- Closes the service opening at the back of a robot's elbow housing, where cables are reached.
- Datum: the housing's centre line, and heights above the elbow axis.
- Opening: 116 mm wide, from height 126 to 226 mm, with 14 mm corners.
- The milled seat round it is 156 mm wide and begins above a step at height 104 mm. It ends at 247 mm. Its upper corners are cut off from (±78, 213) to (±45, 247).
- M5 threads, 9 mm deep, at (±67, 116), (±67, 206), (±32, 236) and (0, 115).
- A 1 mm rubber gasket lies between, squeezed to 0.8 mm.
- The elbow swings at the end of a 795 mm arm, so weight counts.
- Scale dust and oil mist outside.
- 300 a year.

A flat plate is enough, since the seat is flat. What it must do is press the gasket evenly between screws that are up to 90 mm apart. I use 4.76 mm aluminium 5052-H32. The plate weighs about 20,800 mm² × 4.76 × 2.7 = 0.27 kg, where steel of that thickness would add half a kilogram at the elbow.

The outline follows the seat 0.5 mm inside its sides and top, so casting variation doesn't leave the plate overhanging. The lower edge stays 1 mm above the step. Rounded corners of 6 and 10 mm leave nothing to catch a sleeve.

Seven 5.5 mm holes match the threads. Beside the opening, 6 mm of plate remains between each hole and the window, so the gasket has a continuous band to seal on.

Laser cutting gives the outline and holes together. After tumbling, the plate is painted.

CAD program (build123d, mm):

```python
"""Elbow rear cover."""

import math
from build123d import *

CLEARANCE = {3: 3.4, 4: 4.5, 5: 5.5, 6: 6.6, 8: 9, 10: 11, 12: 13.5, 16: 18}
DRILL_POINT = 0.3  # length of a 118 degree point, in diameters


def polar(radius, angle, about=(0, 0)):
    return (about[0] + radius * math.cos(math.radians(angle)), about[1] + radius * math.sin(math.radians(angle)))


def grid(firsts, seconds):
    return tuple((a, b) for a in firsts for b in seconds)


def both(size, about=0):
    return (about - size, about + size)


def point(up, level, spot=(0, 0)):
    """The point at that level along the axis `up`; spot holds the two other coordinates, in the order x, y, z."""
    a, b = spot
    return Vector({"X": (level, a, b), "Y": (a, level, b), "Z": (a, b, level)}[up[-1]])


def way(up):
    return point(up, -1 if up[0] == "-" else 1)


def facing(up, level, spot=(0, 0), turn=0):
    """The place of a part that stands at that point with its z along `up`."""
    return Plane(point(up, level, spot), x_dir=point(up, 0, polar(1, turn)), z_dir=way(up)).location


GROOVE_WIDTH = 3.2
ELBOW_HALF = 78
ELBOW_TOP = 247
ELBOW_CHAMFER = (45, 213)
REAR_SILL = 104
REAR_SCREWS = grid(both(67), (116, 206)) + grid(both(32), [236]) + grid([0], [115])
REAR_COVER = 4.76


def outline(points):
    """A polygon; a third number at a point rounds that corner."""
    with BuildSketch() as sketch:
        Polygon(*[p[:2] for p in points], align=None)
        for x, y, *radius in points:
            if radius and radius[0]:
                fillet(sketch.vertices().sort_by_distance((x, y, 0))[0], radius[0])
    return sketch.sketch


def spin(points, axis="Z", spot=(0, 0), mode=Mode.ADD):
    """Revolves points (radius, level along the axis) about the axis through spot."""
    origin, out, along = point(axis, 0, spot), point(axis, 0, (1, 0)), point(axis, 1)
    return revolve(Plane(origin, x_dir=out, z_dir=out.cross(along)) * outline(points), Axis(origin, along), mode=mode)


def hole_section(h):
    """Half of one hole: radius, and height above its level."""
    r = h.d / 2
    if h.kind == "pad":
        return [(0, 0), (r, 0), (r, h.depth), (0, h.depth)]
    if h.kind == "groove":
        return [(r + side * GROOVE_WIDTH / 2, z) for side, z in ((-1, 0), (1, 0), (1, -h.depth), (-1, -h.depth))]
    if h.head:
        mouth = [(0, h.head[1]), (h.head[0] / 2, h.head[1]), (h.head[0] / 2, 0), (r, 0)]
    else:
        mouth = [(0, 0), (r + h.lead, 0), (r, -h.lead)] if h.lead else [(0, 0.5), (r, 0.5)]
    if h.through or h.kind in ("bore", "recess"):
        floor = -h.depth - 0.5 * h.through
        return mouth + [(r, floor), (0, floor)]
    pilot = (h.d - {"tap": h.pitch, "ream": 0.2}.get(h.kind, 0)) / 2
    return mouth + [(r, -h.depth), (pilot, -h.depth)] * (pilot < r) + [(pilot, -h.drilled), (0, -h.drilled - 2 * DRILL_POINT * pilot)]


def machine(*features, at=Location()):
    """Cuts these holes, bores and pads from the piece that is being built."""
    for h in features:
        with BuildPart() as tool:
            spin(hole_section(h))
        with Locations(*[at * facing(h.up, h.level, spot) for spot in h.spots]):
            add(tool.part, mode=Mode.SUBTRACT)


def pierced(shape, *groups):
    """A sketch less round holes; each group is a diameter and its spots."""
    with BuildSketch() as sketch:
        add(shape)
        for d, spots in groups:
            with Locations(*spots):
                Circle(d / 2, mode=Mode.SUBTRACT)
    return sketch.sketch


def plate(blank, thickness, *holes):
    with BuildPart() as piece:
        extrude(blank, amount=thickness)
        machine(*holes)
    return piece.part


def rear_cover_blank():
    (y, z), half, sill = ELBOW_CHAMFER, ELBOW_HALF - 0.5, REAR_SILL + 1
    shape = outline([(-half, sill, 6), (half, sill, 6), (half, z, 10), (y, ELBOW_TOP - 0.5, 10), (-y, ELBOW_TOP - 0.5, 10), (-half, z, 10)])
    return pierced(shape, (CLEARANCE[5], REAR_SCREWS))


result = plate(rear_cover_blank(), REAR_COVER)
```
